- Collects the torque of three planet gears and turns the output shaft of a small gearbox; greased, enclosed.
- Datum: shaft axis, z = 0 at the planet side, 0.2 mm clear of the planets.
- Planet pins: steel, 2 mm with a knurl of 2.08, 6 mm long, three on a 6 mm radius; 3.4 mm of each stands out at z below 0.
- Shaft: steel, 3.96 mm, entering from +z.
- Room: it turns inside a 17.7 mm bore; a fixed bush face lies at z = 3.9.
- Load: 0.21 N m when the output is blocked.
- The planets must not rub on more of it than needed.
- 20,000 a year.

Each pin carries 0.21 N m / 6 mm / 3 = 11.7 N, centred 1.8 mm outside its seat. In a seat 2.6 mm deep the edge pressure is about 18 MPa, which acetal bears.

The piece is a moulded disc, 16.8 mm across, with a 7 mm hub. Pin seats and shaft seat are blind, each with a floor 0.8 mm thick, so the press simply pushes pins and shaft home and their height is right. Raised pads, 0.5 mm high round the pins, and the hub's end are all that a planet can touch.

The shaft's bore is 3.9 mm and 2.9 mm deep. On a plain shaft that 0.06 mm press grips about 0.25 N m by friction when new. Acetal relaxes to about half its stress within some 1000 hours, which leaves about 0.12 N m, so a plain shaft would slip in the carrier when the output is blocked at 0.21 N m. The shaft's designer is therefore asked for a straight knurl of 4.04 mm with 25 teeth on the shaft's last 2.7 mm. It ends at z = 3.5, inside the hub and 0.4 mm clear of the bush. In the 3.9 mm bore the teeth bite 0.07 mm a side over 2.4 mm, and carry 0.21 N m at about 25 MPa. This joint has the least reserve and is to be tested first.

A small flat on the rim takes the mould's gate, so that its stub can't rub in the surrounding bore.

The model, in CadQuery:

```python
"""Output carrier. ."""

from math import radians, tan
import cadquery as cq

DRAFT = 0.6
LEAD_IN = 0.4
GATE_FLAT = 0.25  # on the rim, keeps the gate off the wall round it
PLAY = 0.2
FINE_M = 0.4
SUN_Z = 13
PLANET_Z = 17
PLANETS = 3
ORBIT = FINE_M * (SUN_Z + PLANET_Z) / 2
PLANET_W = 3.2
PAD_D, PAD_H = 3, 0.5  # a thrust pad round each pin holds the planet, and its gate, off the carrier's plate
DOWEL_D, DOWEL_L = 2, 6
BORE_LEAD = 0.2
CARRIER_FLOOR = 0.8  # the pins and the output shaft are pressed in until they stand on it
DOWEL_SEAT = DOWEL_L - PLANET_W - PLAY
CARRIER_D, CARRIER_T = 16.8, DOWEL_SEAT + CARRIER_FLOOR
CARRIER_HUB_D, CARRIER_HUB_L = 7, CARRIER_T + 0.3
PRESS = 0.06
SHAFT_SEAT = CARRIER_HUB_L - CARRIER_FLOOR
SHAFT_D = 3.96  # its last 2.7 mm need a straight knurl of 4.04, to bite in the bore and carry the torque


def lean(height, angle=DRAFT):
    """What a drafted wall moves sideways over that height."""
    return height * tan(radians(angle))


def make_carrier_plate():
    """A disc with three thrust pads, and in each a blind seat for a planet's pin."""
    disc = (
        cq.Workplane("XY", origin=(0, 0, PAD_H))
        .circle(CARRIER_D / 2)
        .extrude(CARRIER_T - PAD_H)
        .faces(">Z")
        .edges()
        .chamfer(LEAD_IN)
    )
    flat = cq.Workplane("XY", origin=(GATE_FLAT - CARRIER_D / 2, 0, 0)).box(
        CARRIER_D, 2 * CARRIER_D, 2 * CARRIER_T, centered=(False, True, True)
    )
    pad = cq.Solid.makeCone(PAD_D / 2, PAD_D / 2 + lean(PAD_H, 20), PAD_H)
    pads = (
        cq.Workplane("XY")
        .polarArray(ORBIT, 0, 360, PLANETS)
        .eachpoint(lambda loc: pad.moved(loc))
    )
    underside = cq.Workplane(cq.Plane((0, 0, 0), (1, 0, 0), (0, 0, -1)))
    return (
        disc.intersect(flat)
        .union(pads)
        .copyWorkplane(underside)
        .polarArray(ORBIT, 0, 360, PLANETS)
        .cskHole(DOWEL_D, DOWEL_D + 2 * BORE_LEAD, 90, DOWEL_SEAT)
    )


bore = SHAFT_D - PRESS
hub = (
    cq.Workplane("XY")
    .circle(CARRIER_HUB_D / 2)
    .extrude(CARRIER_HUB_L)
    .faces("<Z")
    .edges()
    .chamfer(LEAD_IN)
)
carrier = (
    make_carrier_plate()
    .union(hub)
    .faces(">Z")
    .workplane(origin=(0, 0, CARRIER_HUB_L))
    .cskHole(bore, bore + 2 * BORE_LEAD, 90, SHAFT_SEAT)
)

result = carrier
```
